Design the front post of a home gym cage, used indoors. Heights are from the floor; fore-and-aft sizes are from the post's centreline.

- Foot: it stands over a horizontal tube 50 mm wide that runs front to back, from 4 to 74 mm high. Spacers 65.2 mm long cross that tube for two M10 bolts at 20 and 58 mm.
- Nine 16 mm round pegs cross it from side to side and are welded in, at 400 to 1,600 mm in steps of 150.
- Top: level with a 45 mm beam at 1,955 mm. The beam's end plate meets the post 25 mm behind the centreline, with two M10 bolts running front to back at 1,932.5 and 1,872.5 mm.
- A 60 mm wide trim strip is fixed on the front by 4 mm rivets at 325, 690, 970, 1,290 and 1,610 mm.
- Loads: 667 N down, up to 200 mm in front of the centreline, on any peg.
- 6,000 a year.

A single length of 70 x 50 x 1.9 mm S235 tube suits every neighbour. Its 66.2 mm inside width takes the 65.2 mm spacers, its rear face lies 25 mm behind the centreline, and the trim strip fits on the 70 mm front. It is sawn to 1,951 mm, milled and drilled, and powder coated once the pegs are welded in.

The foot is slotted through front and back, 51 mm wide and up to 74.5 mm, so the two side walls straddle the base tube. The half millimetre above the base is room for tolerance and paint. The bolts have as much play in their holes, so the post may settle on the base before they are tightened. They clamp against the spacers without crushing the tube.

Peg holes are 16.25 mm and go through both walls, so each peg is held at two places. Bolt holes are 11 mm. The rivet holes pierce only the front wall.

The load 200 mm forward gives 667 x 0.2 = 133 N·m. On a section modulus of about 7.2 cm³ that is 18 MPa.

The part in FreeCAD (millimetres):

```python
"""Front upright. Its front faces -Y, so the plane named rear lies on the front."""

import FreeCAD as App
import Part
from FreeCAD import Vector

PLATE = 4
BASE = (50, 70, 2)
UPRIGHT = (70, 50, 1.9)
M10_HOLE = 11
FIT, SLIP = 1, 0.25  # room for tube tolerance and paint in a fork; for a bar in the hole that it is welded into
END_HOLES = (22.5, 82.5)
TOP = 1955
REAR_FACE = UPRIGHT[1] / 2
FLANK = UPRIGHT[0] / 2
BASE_Z, BASE_TOP, BASE_BOLTS = PLATE + BASE[1] / 2, PLATE + BASE[1], (-19, 19)
PEG = 16
PEGS = range(400, 1601, 150)
RIVETS = (325, 690, 970, 1290, 1610)
RIVET = 4
NOTCH = (BASE[0] + FIT, 4.5)


def fillet_along(box, axis, radius):
    edges = [e for e in box.Edges if abs(e.tangentAt(e.FirstParameter).dot(axis)) > 0.99]
    return box.makeFillet(radius, edges)


def bar(w, h, radius):
    """A bar with rounded corners, as long as the upright."""
    box = Part.makeBox(w, h, TOP - PLATE, Vector(-w / 2, -h / 2, PLATE))
    return fillet_along(box, Vector(0, 0, 1), radius)


def holes(plane, heights, diameter, depth=2 * UPRIGHT[0]):
    origin, inward = plane
    return [
        Part.makeCylinder(diameter / 2, depth, origin + Vector(0, 0, z), inward)
        for z in heights
    ]


w, h, wall = UPRIGHT
piece = bar(w, h, 2 * wall).cut(bar(w - 2 * wall, h - 2 * wall, wall))

# straddles the base
notch_height = 2 * BASE_TOP + 1
notch = Part.makeBox(
    NOTCH[0], 2 * FLANK, notch_height, Vector(-NOTCH[0] / 2, -FLANK, -notch_height / 2)
)
piece = piece.cut(fillet_along(notch, Vector(0, 1, 0), NOTCH[1]))

# each plane: origin and the direction into the upright
flank = (Vector(FLANK, 0, 0), Vector(-1, 0, 0))
rear = (Vector(0, -REAR_FACE, 0), Vector(0, 1, 0))

result = piece.cut(
    holes(flank, [BASE_Z + z for z in BASE_BOLTS], M10_HOLE)
    + holes(flank, PEGS, PEG + SLIP)
    + holes(rear, [TOP - z for z in END_HOLES], M10_HOLE)
    + holes(rear, RIVETS, RIVET + 0.1, 5)
)
Part.show(result)
```
